- Drives the ring gear that steers one wheel of an inspection robot.
- Datum: the gearbox's mounting face; distances downward.
- Gearbox shaft: Ø14, 35 long, 5 mm key, M6 thread in its end; a Ø17 collar covers the first 5 mm.
- Ring gear: module 1.5, 70 teeth, 20°, from 18 to 35 mm; axes 73.5 mm apart.
- Gearbox and pinion are lowered together through a Ø50 hole in the bracket, which is 17 mm thick over the ring gear and 40 mm elsewhere.
- Ring torque: 50 N m rated, 150 peak, both ways, up to 60°/s.
- Clean, greased, inside the body.
- 240 a year.

The centre distance leaves 2 × 73.5 / 1.5 - 70 = 28 teeth, a ratio of 2.5. The tip circle is 45 mm, which passes the 50 mm hole with 2.5 mm all round.

At the 150 N m peak the pinion carries 60 N m, so 2.9 kN at the teeth. Over the ring's 17 mm face that is about 320 MPa in the tooth root, and a third of it at rated load. Quenched and tempered 42CrMo4 bears this. The flanks are nearer their limit: the contact pressure is about 1100 MPa at the peak and 650 at rated load, where this steel at 300 HB endures about 750 for good, and 1100 for some 100 000 loads on each tooth. Rated load is thus safe, and the motor gives its peak only for moments. So the gear needs no case-hardening, and can be hobbed from treated bar and left as cut.

The teeth are 18.2 mm long, a little past the ring at both ends. Above them a 28 mm hub fills the way up to the shaft's collar, which sets the height and lengthens the keyway. The lower face stands 0.2 mm beyond the shaft's end, so a washer under an M6 screw clamps the gear and not the shaft. The keyway is broached.

The part in CadQuery (millimetres):

```python
"""Steering pinion, about its own axis. z runs up from the ground; the gearbox's mounting face is at z = 402."""

import math
import cadquery as cq

EDGE = 0.5


def polar(radius, angle):
    return (radius * math.cos(math.radians(angle)), radius * math.sin(math.radians(angle)))


def involute(radius, base):
    angle = math.acos(min(base / radius, 1))
    return math.tan(angle) - angle


def half_tooth(radius, module, teeth, backlash):
    """Half the angle that a 20 degree tooth fills at this radius, in degrees."""
    pitch, base = module * teeth / 2, module * teeth / 2 * math.cos(math.radians(20))
    return math.degrees((math.pi * module / 2 - backlash) / (2 * pitch) + involute(pitch, base) - involute(radius, base))


def gear_outline(plane, module, teeth, backlash):
    """Involute teeth, the first gap on +x."""
    pitch = module * teeth / 2
    tip, root = pitch + module, pitch - 1.25 * module
    foot = max(root + 0.3 * module, pitch * math.cos(math.radians(20)))
    flank = [(r, half_tooth(r, module, teeth, backlash)) for r in (foot, (foot + tip) / 2, tip)]
    toe = flank[0][1] + math.degrees(0.2 * module / root)
    sketch = plane.moveTo(*polar(root, 180 / teeth - toe))
    for k in range(teeth):
        middle = (k + 0.5) * 360 / teeth
        rise = [polar(r, middle - half) for r, half in flank]
        fall = [polar(r, middle + half) for r, half in reversed(flank)]
        sketch = (
            sketch.lineTo(*rise[0])
            .threePointArc(rise[1], rise[2])
            .threePointArc(polar(tip, middle), fall[0])
            .threePointArc(fall[1], fall[2])
            .lineTo(*polar(root, middle + toe))
        )
        if k < teeth - 1:
            sketch = sketch.lineTo(*polar(root, middle + 360 / teeth - toe))
    return sketch.close()


# spur gear
MODULE = 1.5
PINION = 28
BACKLASH = 0.1
RING_TOP = 384
# 60 mm servo face
SHAFT = 14
REACH = 35
COLLAR = 5
KEY = 5
SEAT_TOP = 402

foot, top = SEAT_TOP - REACH - 0.2, SEAT_TOP - COLLAR

hub = (
    cq.Workplane("XY", origin=(0, 0, RING_TOP))
    .circle(28 / 2)
    .extrude(top - RING_TOP)
    .faces(">Z")
    .edges()
    .chamfer(EDGE)
)
bore = cq.Workplane("XY", origin=(0, 0, foot)).circle(SHAFT / 2).extrude(top - foot)
keyway = cq.Workplane("XY", origin=(0, 0, foot)).box(
    SHAFT / 2 + 2.3, KEY, top - foot, centered=(False, True, False)
)

result = (
    gear_outline(cq.Workplane("XY", origin=(0, 0, foot)), MODULE, PINION, BACKLASH)
    .extrude(RING_TOP + 1 - foot)
    .union(hub)
    .cut(bore)
    .cut(keyway)
)
```
